A prosthetic thumb has two joints and one cord, which pulls the first. A link inside the long first segment has to bend the end joint along with it. We need 50 links a year.

Datum: the first joint's axis, x along the first segment.
- One end turns on a 2 mm dowel fixed to the hand, 4 mm from the axis and 15 degrees above x with the thumb open.
- The other turns on a 2 mm dowel in the end segment, 5.3 mm from the end joint's axis (x = 49) and 45 degrees below that segment's length.
- First joint 0 to 60 degrees; end joint about 2 to 43.
- A 3 mm pin passes through each joint.
- Slot for the link: 1.9 mm wide.
- Pull: about 70 N in a pinch, 195 N when the open tip is pushed back with 20 N.
- Sweat and rain.

For the end joint to move from 2 to 43 degrees, the eyes must be 49.0 mm apart.

Over the whole 60 degrees the fixed dowel stays in front of the first hinge pin, so the link never has to cross it. It can be almost straight, with offsets of only 0.3 mm. The eyes have a radius of 2.1 mm, which leaves 4 - 2.1 - 1.5 = 0.4 mm to that pin.

The strip is 1.5 mm thick, for 0.2 mm of play on each side of the slot, and 3 mm wide. At 195 N it sees about 70 MPa with the slight bending, more than printed nylon would bear in that section. Hard stainless 301 has plenty in hand, resists sweat, and gives the eyes a firm edge on their steel dowels. It is laser-cut flat. The eyes are then reamed to 2.03 mm, since play there shows up as a loose thumb tip.

The part in OpenSCAD (millimetres):

```openscad
/*
Thumb base coupler.

The origin is the middle of the eye on the hand's dowel, not the first joint's axis. x runs to the other eye, y upward and z along the dowels.
*/

$fn = 96;

LARGE_LINK_PIN = 2;
LARGE_LUG = 5.3;
PALM_STOP = -45;
EYE_PLAY = 0.03;
COUPLER_T = 1.5;
COUPLER_KNEE = 4;
COUPLER_EYE_R = 2.1;
THUMB_LENGTH = 49;
THUMB_POSE = [21, 14];
CRANK_R = 4;
CRANK_ANGLE = 15;
CRANK_WIDTH = 3;
lift = 0.3;
drop = 0.3;
eps = 0.01;

function polar(radius, angle, about = [0, 0]) = about + radius * [cos(angle), sin(angle)];

// the coupler's two dowels, in the plane of the thumb's first segment
crank_pin = polar(CRANK_R, CRANK_ANGLE + THUMB_POSE[0]);
lug_pin = polar(LARGE_LUG, PALM_STOP - THUMB_POSE[1], [THUMB_LENGTH, 0]);
length = norm(lug_pin - crank_pin);

line = [[0, 0], [COUPLER_KNEE, lift], [length - COUPLER_KNEE, -drop], [length, 0]];

module slot(start, end, width) {
    hull()
        for (p = [start, end])
            translate(p) circle(d = width);
}

module link() {
    difference() {
        linear_extrude(COUPLER_T, center = true)
            union() {
                for (i = [0 : len(line) - 2])
                    slot(line[i], line[i + 1], CRANK_WIDTH);
                for (p = [line[0], line[3]])
                    translate(p) circle(COUPLER_EYE_R);
            }
        for (p = [line[0], line[3]])
            translate(p)
                cylinder(h = COUPLER_T + 2 * eps, d = LARGE_LINK_PIN + EYE_PLAY, center = true);
    }
}

link();
```
